A small motor drives a pump shaft through this gear, at 1,300 rpm and in both directions. The shaft takes 0.14 N·m in normal running and 0.33 at the peak. The gear runs greased in a dry housing.

Measure z from the upper face of the shaft's head, which is 8.6 mm across. Above the head the shaft has a 7 mm knurled seat up to the bearing at z 11.5. The pinion's axis lies 9.9 mm from the shaft. It has 12 teeth of module 0.6, 20° pressure angle and +0.4 profile shift, and spans z -2 to 5. The reduction must be 3.75:1. The housing leaves a radius of 18.4 mm up to z 10.2, and above that a hole of 5.5 mm radius. Motor screws end at z -2.1. We make 50,000 a year.

With 3.75:1 and axes only 9.9 mm apart, the pinion has to run inside the gear: 45 internal teeth of module 0.6, with the pinion's shift.

Acetal runs quietly on a metal pinion, and moulding gives the teeth without cutting. At the peak they carry 0.33 N·m / 13.5 mm = 24 N. Over 6 mm of shared width that is about 19 MPa, with a form factor of 0.35. The tooth spaces are 0.2 mm wider than nominal for backlash.

The gear is a bell. Its rim is 16.4 mm in radius, about 1.8 mm thick behind the teeth, and a 2.2 mm web closes it above the pinion.

The hub is 11 mm long, longer than the teeth, to hold the bell square on the shaft. Its bore is 0.06 mm under the seat for a press fit, and it ends 0.5 mm short of the bearing.

CAD program (build123d, mm):

```python
"""Ring gear. A bell with greased inner teeth, which the pinion drives from within; its hub is longer than the teeth.
The upper face of the shaft's head, the brief's z = 0, lies at z = 89.5 here."""

from math import acos, cos, degrees, pi, radians, sin, tan
from build123d import *

DRAFT = 1.0
SHAFT_SEAT_D = 7
SHAFT_SEAT_Z = 89.5
BEARING_Z = 101
MODULE = 0.6
PRESSURE_ANGLE = 20
SHIFT = 0.4
BACKLASH = 0.2
RING_TEETH = 45
RING_GEAR_Z = 88.5
RING_GEAR_R = 16.4
GEAR_WEB_Z = 95.7
GEAR_WEB = 2.2
GEAR_HUB_R, GEAR_HUB_TOP = 5.1, BEARING_Z - 0.5


def lean(height, angle=DRAFT):
    return abs(height) * tan(radians(angle))


def polar(r, angle):
    return r * cos(radians(angle)), r * sin(radians(angle))


def outline(*corners):
    """A face through corners (a, b), or (a, b, radius) where one is rounded."""
    if sum(p[0] * q[1] - q[0] * p[1] for p, q in zip(corners, corners[1:] + corners[:1])) < 0:
        corners = corners[::-1]
    face = Face(Wire.make_polygon([(c[0], c[1], 0) for c in corners]))
    for a, b, radius in (c for c in corners if len(c) == 3):
        face = face.fillet_2d(radius, [face.vertices().sort_by_distance((a, b, 0))[0]])
    return face


def turned(*corners):
    """A section (r, z) revolved about z."""
    with BuildPart() as body:
        with BuildSketch(Plane.XZ):
            add(outline(*corners))
        revolve(axis=Axis.Z)
    return body.part


def gear_plan(teeth, depth, height, play=0):
    """Shifted involute teeth, one of them on +y, that reach depth under and height over the pitch circle and are play too thick."""
    pressure, pitch = radians(PRESSURE_ANGLE), MODULE * teeth / 2
    base, root, tip = pitch * cos(pressure), pitch - depth, pitch + height

    def flank(r, middle, side):
        roll = acos(min(1, base / r))
        half = (MODULE * (pi / 2 + 2 * SHIFT * tan(pressure)) + play) / (2 * pitch) + tan(pressure) - pressure - tan(roll) + roll
        return polar(r, middle + side * degrees(half))

    start, step = max(root, base), 360 / teeth
    with BuildSketch() as plan:
        with BuildLine():
            for middle in (90 + k * step for k in range(teeth)):
                for side in (-1, 1):
                    ThreePointArc(*[flank(r, middle, side) for r in (start, (2 * start + tip) / 3, tip)])
                    if root < base:
                        Line(flank(root, middle, side), flank(base, middle, side))
                Line(flank(tip, middle, -1), flank(tip, middle, 1))
                Line(flank(root, middle, 1), flank(root, middle + step, -1))
        make_face()
    return plan.sketch


web, bore, top = GEAR_WEB_Z + GEAR_WEB, SHAFT_SEAT_D / 2 - 0.03, GEAR_HUB_TOP
with BuildPart() as gear:
    add(turned((0, RING_GEAR_Z), (RING_GEAR_R, RING_GEAR_Z), (RING_GEAR_R + lean(web - RING_GEAR_Z), web), (0, web)))
    with BuildSketch(Plane.XY.offset(RING_GEAR_Z)):
        add(gear_plan(RING_TEETH, 0.5 * MODULE, (1.4 + SHIFT) * MODULE, BACKLASH))
    extrude(amount=GEAR_WEB_Z - RING_GEAR_Z, mode=Mode.SUBTRACT)
    add(turned((0, SHAFT_SEAT_Z), (GEAR_HUB_R - 0.1, SHAFT_SEAT_Z), (GEAR_HUB_R, GEAR_WEB_Z), (GEAR_HUB_R, web), (GEAR_HUB_R - 0.05, top), (0, top)))
    add(turned((0, SHAFT_SEAT_Z), (bore + 0.3, SHAFT_SEAT_Z), (bore, SHAFT_SEAT_Z + 0.5), (bore, top), (0, top)), mode=Mode.SUBTRACT)

result = gear.part
```
